A ball bearing's outer ring, 52 mm across, sits in an aluminium hub at the front of a servo motor. When hot, the hub lets go of it. Something has to clamp the ring endwise against the shoulder in front of it, and hold 200 N of thrust.

Take the ring's rear face as zero, measured rearwards. The hub ends 0.15 mm short of it, and the ring may be up to 0.12 mm narrower than nominal. The hub offers three M3 threads, 8 mm deep, evenly spaced on a 60 mm circle. Only the outer ring may be touched, outside 46 mm diameter. A shaft collar of 40 mm turns there from 2.5 mm on, and the rotor's face, 72 mm across, from 4.25 mm. The windings stand around it, outside 78 mm diameter. Up to 105 °C, dry; 20,000 a year.

The spinning rotor face, 4.25 mm away, rules out raised screw heads. So this is a flat 3 mm plate of S355 with countersunk holes, which leaves 1.25 mm to the rotor.

The ring stands between 0.03 and 0.15 mm proud of the hub. The screws pull the plate's ears down past it, and the plate's spring keeps the clamp tight over that whole range.

The 46 mm bore bears on the outer 3 mm of the ring and clears the shaft's collar by 3 mm all round. The body is 62 mm across, with three ears of 5.6 mm radius around the screws.

One progressive die punches the holes, coins the countersinks and blanks the outline. Zinc plating protects the steel.

The model, in CadQuery:

```python
"""Bearing retainer."""

from math import cos, hypot, radians, sin
import cadquery as cq

CLEARANCE_HOLE = {2: 2.4, 3: 3.4, 4: 4.5, 5: 5.5}
ABUTMENT_D = 46
RETAINER_T, RETAINER_D, RETAINER_CIRCLE, RETAINER_EAR_R = 3, 62, 60, 5.6
RETAINER_HEAD_D = 6.72


def polar(r, angle):
    return r * cos(radians(angle)), r * sin(radians(angle))


def circle_of(d, count, start=0):
    """The centres of holes that are evenly spaced on a circle."""
    return [polar(d / 2, start + k * 360 / count) for k in range(count)]


RETAINER_HOLES = circle_of(RETAINER_CIRCLE, 3, 90)


def is_ear_corner(edge):
    c = edge.Center()
    return abs(hypot(c.x, c.y) - RETAINER_D / 2) < 0.01 and abs(c.y) > 0.01


retainer = (
    cq.Workplane("XY")
    .circle(RETAINER_D / 2)
    .extrude(RETAINER_T)
    .pushPoints(RETAINER_HOLES)
    .circle(RETAINER_EAR_R)
    .extrude(RETAINER_T)
    .edges("|Z")
    .filter(is_ear_corner)
    .fillet(2)
)

retainer = (
    retainer.faces(">Z")
    .workplane(origin=(0, 0, 0))
    .hole(ABUTMENT_D)
    .pushPoints(RETAINER_HOLES)
    .cskHole(CLEARANCE_HOLE[3], RETAINER_HEAD_D, 90)
)

result = retainer
```
